Each blade of a folding propeller swings on a pin. Please design that pin; we use 1,200 a year.

Call the hub's upper face zero. The hub is 4.5 mm aluminium with a 6.00 mm hole. A recess below it is 8 mm across and 1.1 mm deep, and the motor's face partly covers it. The blade's eye is 7 mm thick, bored 6.03 mm, with its middle 4 mm above zero. Washers fill the rest of the space up to the cap at 8.7 mm. The cap has a pocket 6.00 mm across and 1.3 mm deep, and an M3 screw comes down through it to 3.5 mm above zero.

At top speed the blade pulls sideways with 900 N. It turns by hand for storage and settles in flight. The screw must hold the cap down and nothing else. Rain is unlikely, but dust and damp grass are not.

With 900 N at 4 mm above the hub, a pin held only at its foot would bend at 3,600 N mm, about 180 MPa. This one also reaches 1.3 mm into the cap's pocket. Held at both ends, it sees at most 900 x 4 x 4.7/8.7 = 1,950 N mm, about 100 MPa in the threaded section. The screw is spared the side load.

It is turned from 303 stainless, which machines easily and resists damp. Press seat, running surface and thread come from one chucking, so they share an axis. The seat is 6.03 mm for a 0.03 mm press in the hub. Above it the pin is 5.97 mm, which gives the blade 0.06 mm of play.

A head 7.5 mm across and 1 mm thick stops the pin from pulling up, and lies 0.1 mm inside the recess. The M3 thread is 8 mm deep, in a hole of 10.5 mm.

CAD program (CadQuery, mm):

```python
"""Blade bush. Pressed into the hub from below. Its end stands in the cap, so that hub and cap share the blade's pull and the screw only holds the cap down. z = 0 on the hub."""

import cadquery as cq

M3_CORE = 2.5
LEAD_IN = 0.4
HUB_T = 4.5
BUSH_D, BUSH_PRESS, BUSH_PLAY, BUSH_PILOT, BUSH_THREAD, BUSH_DRILLED = 6, 0.03, 0.03, 1.3, 8, 10.5
BUSH_HEAD_D = 7.5
BUSH_HEAD_T = 1
BUSH_RECESS = 1.1
BLADE_WASHER_T = 0.5
BLADE_SPRING = 0.7
BLADE_BOSS_T = 7
BUSH_L = BLADE_BOSS_T + 2 * BLADE_WASHER_T + BLADE_SPRING  # from the hub to the cap

foot, top = BUSH_RECESS - HUB_T, BUSH_L + BUSH_PILOT
seat, r = (BUSH_D + BUSH_PRESS) / 2, (BUSH_D - BUSH_PLAY) / 2
bush = (
    cq.Workplane("XZ")
    .polyline([
        (0, foot - BUSH_HEAD_T), (BUSH_HEAD_D / 2, foot - BUSH_HEAD_T), (BUSH_HEAD_D / 2, foot), (seat, foot), (seat, -LEAD_IN), (r, 0),
        (r, top - LEAD_IN / 2), (r - LEAD_IN / 2, top), (0, top),
    ])
    .close()
    .revolve(360, (0, 0, 0), (0, 1, 0))
    .faces(">Z").workplane()
    .cboreHole(M3_CORE, 3, BUSH_THREAD, BUSH_DRILLED)  # M3
)

result = bush
```
